A contact spring in a contactor has to press on the exact middle of a copper bridge, so that both ends of the bridge share the force. This part goes between the two. There is one for each of three poles, 1,500,000 a year.

Take the centre of the bridge's front face as datum. A peg 3.2 mm across stands 0.8 mm high there. The spring is 5 mm outside and 4 mm inside, of 0.5 mm wire, and pushes with up to 5.6 N. The part sits in a plastic window 6.8 mm wide at its narrowest, and shifts 1.7 mm in it with the bridge at each closing. The spring must not climb off its centre, and the part is dropped over the peg before the spring goes in. It works in cabinet air, close to the arcs.

On the bare peg the spring could wander 0.4 mm to each side, because its bore is 0.8 mm larger. A plain washer would make matters worse: 0.4 mm thick, it would leave only 0.4 mm of peg standing, less than the spring's wire.

So the seat is a washer with a drawn collar. The collar is 3.8 mm outside, which fits the 4 mm bore, and stands 0.8 mm above the flange, higher than the first turn of wire. Its 3.4 mm hole drops freely over the peg. Together the two fits let the spring move 0.2 mm to each side.

The flange is 6 mm across. It carries the whole 5 mm spring and clears the window by 0.4 mm on each side. DC01 steel draws easily, and at 1.5 million a year a progressive die pierces, draws and blanks it from 0.4 mm strip. Zinc plating protects it from rust.

The part in CadQuery (millimetres):

```python
"""Spring seat."""

import cadquery as cq

PLAY = 0.2
SEAT_T = 0.4
SEAT_COLLAR = 0.8


class MAIN:
    bridge = 6.4
    peg = 3.2


seat = (
    cq.Workplane("XY")
    .circle(MAIN.bridge / 2 - PLAY)
    .extrude(SEAT_T)
    .faces(">Z")
    .workplane()
    .circle((MAIN.peg + PLAY + SEAT_T) / 2)
    .extrude(SEAT_COLLAR)  # drawn collar that centres the spring
    .faces(">Z")
    .workplane()
    .hole(MAIN.peg + PLAY)
)

result = seat
```
